Each side of our ladder stands on one cross bar. It passes through two round leg tubes, 69 mm outside and 66.6 mm in the bore, whose axes are 201.5 mm either side of the bar's middle. In use each side leans 14° from the vertical, and the bar tilts with it. One M6 bolt goes through each tube and the bar, square to both. The notches in the tubes, and the filler between tube and bar, will be made to suit your section, but leave at least 15 mm beside the bar in the bore for the filler.

Rubber feet push onto the ends. They add 6 mm at each end and bear on the floor, on average, 27 mm in from the bar's end. For sideways stability those points should be at least 550 mm apart; the whole width with feet is at most 780 mm. The worst case is 1,500 N over one leg, with no yield at 2,250 N. It stands in puddles. 60,000 a year.

Stock rectangular tube in 6063-T6 needs no die of its own: saw it, drill it in a jig and powder coat it.

At 680 mm long the feet bear 626 mm apart, and the width over them is 692 mm. With 1,500 N over one leg, the nearer foot carries 1,500 × 514.5 / 626 = 1,233 N, at 111.5 mm from the leg's axis. That is 137 Nm.

The section is 25 x 60 mm with 1.5 mm walls, set with the 60 mm along the legs, so that it works against most of this bending. The 14° lean splits the 137 Nm into 133 Nm on the 60 mm depth and 33 Nm on the 25 mm width. The section gives about 3,590 and 2,170 mm³, so 37 + 15 = 52 MPa, and 78 MPa at proof load, well under the alloy's yield. The narrow width leaves over 20 mm on each side in the tube's bore for the filler.

The two 6.6 mm bolt holes lie at mid-height, where only the 15 MPa from the lean is left.

The part in CadQuery (millimetres):

```python
"""Stabiliser."""

import cadquery as cq

STILE_X = 201.5
BAR_L, BAR_W, BAR_H, BAR_WALL, BAR_R = 680, 25, 60, 1.5, 2
BOLT_HOLE_D = 6.6

bore = (
    cq.Workplane("XY")
    .box(BAR_L, BAR_W - 2 * BAR_WALL, BAR_H - 2 * BAR_WALL)
    .edges("|X")
    .fillet(BAR_R - BAR_WALL)
)
bolt_holes = (
    cq.Workplane("XZ")
    .pushPoints([(-STILE_X, 0), (STILE_X, 0)])
    .circle(BOLT_HOLE_D / 2)
    .extrude(BAR_W, both=True)
)
bar = (
    cq.Workplane("XY")
    .box(BAR_L, BAR_W, BAR_H)
    .edges("|X")
    .fillet(BAR_R)
    .cut(bore)
    .cut(bolt_holes)
)

result = bar
```
